This is the last piece of a robot arm, between the wrist's turning output and whatever tool is fitted. z = 0 is the tool face and rises toward the wrist.

**Tool side:** ISO 9409-1-50-4-M6, with the pin hole at 0° and the threads at 45°.

**Wrist side:** a steel spigot, 64.96 mm in diameter, starts at z = 33.7. Its nose, 58.9 mm, reaches down to z = 29.2 and carries an O-ring of 1.5 mm cord. Eight radial M3 threads lie in the spigot at z = 38.2, the first at 22.5°. The wrist's housing, which turns relative to your part, begins at z = 43.7. A rubber band, 70.6 mm in free bore and 10.6 mm wide, covers the screws.

**Load:** 5 kg, and 36 N·m of roll torque at peak. Drips and sap must not get into the wrist. Fifty a year.

Everything but the holes is round, so I turn it from 6061, drill the holes, ream the pin hole to 6 H7 and then anodise it with that hole plugged.

The wrist end is a collar, 72 mm outside and 65 mm inside, that takes the spigot and stretches the band by 2%. It ends at z = 42.7, 1 mm short of the turning housing. Below it a 59 mm mouth receives the nose, so the O-ring seals ahead of the screw holes. At 36 N·m each of the eight screws takes 36 / 0.0325 / 8 = 138 N.

The tool end is a 63 mm face with the standard's 31.5 mm recess, 6 mm deep. The inside is hollowed to z = 16, which leaves a 10 mm floor over the recess. The M6 threads go 11.5 mm deep and stop 4.5 mm short of the hollow, so no water creeps up them. Between face and collar the body is 77 mm wide, almost flush with the band.

The part in build123d (millimetres):

```python
"""Tool flange."""

from types import SimpleNamespace as Sizes
from build123d import *

WRIST_OFFSET = 110.7  # between the centres of neighbouring wrist joints
FLANGE_OFFSET = 96.7  # centre of the last wrist joint to the tool face
SEAM_SCREWS = 8
SEAM_START = 22.5
SEAM_GAP = 1  # collar's end to the neighbour, and collar's floor above its own face
SMALL_SEAM = Sizes(band=78, width=11, collar=72, bore=65, mouth=59, screw=3, screw_length=8)
EDGE = 0.5
CLEAR = {2: 2.4, 2.5: 2.9, 3: 3.4, 4: 4.5, 5: 5.5, 6: 6.6, 8: 9}
SUNK_HEAD = 2.24  # ISO 10642: head over thread diameter
SUNK_BELOW = 0.3
WALL = 4
SMALL_SHELL = Sizes(face=53, seam=SMALL_SEAM, branch=WRIST_OFFSET - 53 - SMALL_SEAM.width, face_d=79, belly=92, corner=(48, 45),
                    rim=(10.5, 37), crown=(-10, 44, 10, 31, 26, 33, 6), screws=(27, 147))
FLANGE = Sizes(body=77, d=63, nose=8, pcd=50, recess=31.5, recess_depth=6, pin=6, pin_depth=7, thread=11.5, floor=16)  # ISO 9409-1-50-4-M6
FLANGE_HEIGHT = FLANGE_OFFSET - SMALL_SHELL.face - SMALL_SEAM.width
UP = (Align.CENTER, Align.CENTER, Align.MIN)
DOWN = (Align.CENTER, Align.CENTER, Align.MAX)


def half_section(*corners):
    """A turned piece's outline through (diameter, z); a third number is a chamfer, or a radius if negative."""
    with BuildSketch() as sketch:
        with BuildLine():
            Polyline([(d / 2, z) for d, z, *_ in corners], close=True)
        make_face()
        for d, z, size in (c for c in corners if len(c) == 3):
            corner = sketch.vertices().sort_by_distance((d / 2, z, 0))[0]
            if size > 0:
                chamfer(corner, size)
            else:
                fillet(corner, -size)
    return Plane.XZ * sketch.face()


def seam_screw_places(seam):
    """Heads of the radial screws, in the frame of the collar's face."""
    return [Rot(0, 0, SEAM_START + k * 360 / SEAM_SCREWS) * Pos(seam.collar / 2 - SUNK_BELOW, 0, seam.width / 2) * Rot(0, 90, 0) for k in range(SEAM_SCREWS)]


def collar_room(seam):
    """What is machined out of a collar: its bore with a lead-in, its mouth and the countersunk holes."""
    end = seam.width - SEAM_GAP
    with BuildPart() as room:
        revolve(half_section((0, -WALL - 1), (seam.mouth, -WALL - 1), (seam.mouth, SEAM_GAP, EDGE), (seam.bore, SEAM_GAP),
                             (seam.bore, end - EDGE), (seam.bore + 4 * EDGE, end + EDGE), (0, end + EDGE)), Axis.Z)
        with Locations(*seam_screw_places(seam)):
            Cylinder(CLEAR[seam.screw] / 2, seam.screw_length, align=DOWN)
            with Locations((0, 0, 1)):
                Cone(0, SUNK_HEAD * seam.screw / 2 + 1, SUNK_HEAD * seam.screw / 2 + 1, align=DOWN)
    return room.part


def tool_flange_section():
    f, s, top = FLANGE, SMALL_SEAM, FLANGE_HEIGHT + SMALL_SEAM.width - SEAM_GAP
    return half_section((0, f.recess_depth), (f.recess, f.recess_depth), (f.recess, 0, EDGE), (f.d, 0, EDGE), (f.d, f.nose - 2), (f.body, f.nose - 2, 2), (f.body, FLANGE_HEIGHT),
                        (s.collar, FLANGE_HEIGHT), (s.collar, top), (s.bore, top, EDGE), (s.bore, FLANGE_HEIGHT + SEAM_GAP), (s.mouth, FLANGE_HEIGHT + SEAM_GAP, EDGE), (s.mouth, f.floor), (0, f.floor))


with BuildPart() as flange:
    revolve(tool_flange_section(), Axis.Z)
    add(Pos(0, 0, FLANGE_HEIGHT) * collar_room(SMALL_SEAM), mode=Mode.SUBTRACT)
    with PolarLocations(FLANGE.pcd / 2, 4, 45):
        Hole(6 / 2, FLANGE.thread)
    with Locations((FLANGE.pcd / 2, 0)):
        Hole(FLANGE.pin / 2, FLANGE.pin_depth)
    with Locations((FLANGE.pcd / 2, 0, FLANGE.pin_depth)):
        Cone(FLANGE.pin / 2 - 0.1, 0, 0.29 * FLANGE.pin, align=UP, mode=Mode.SUBTRACT)  # the drill's point

result = flange.part
```
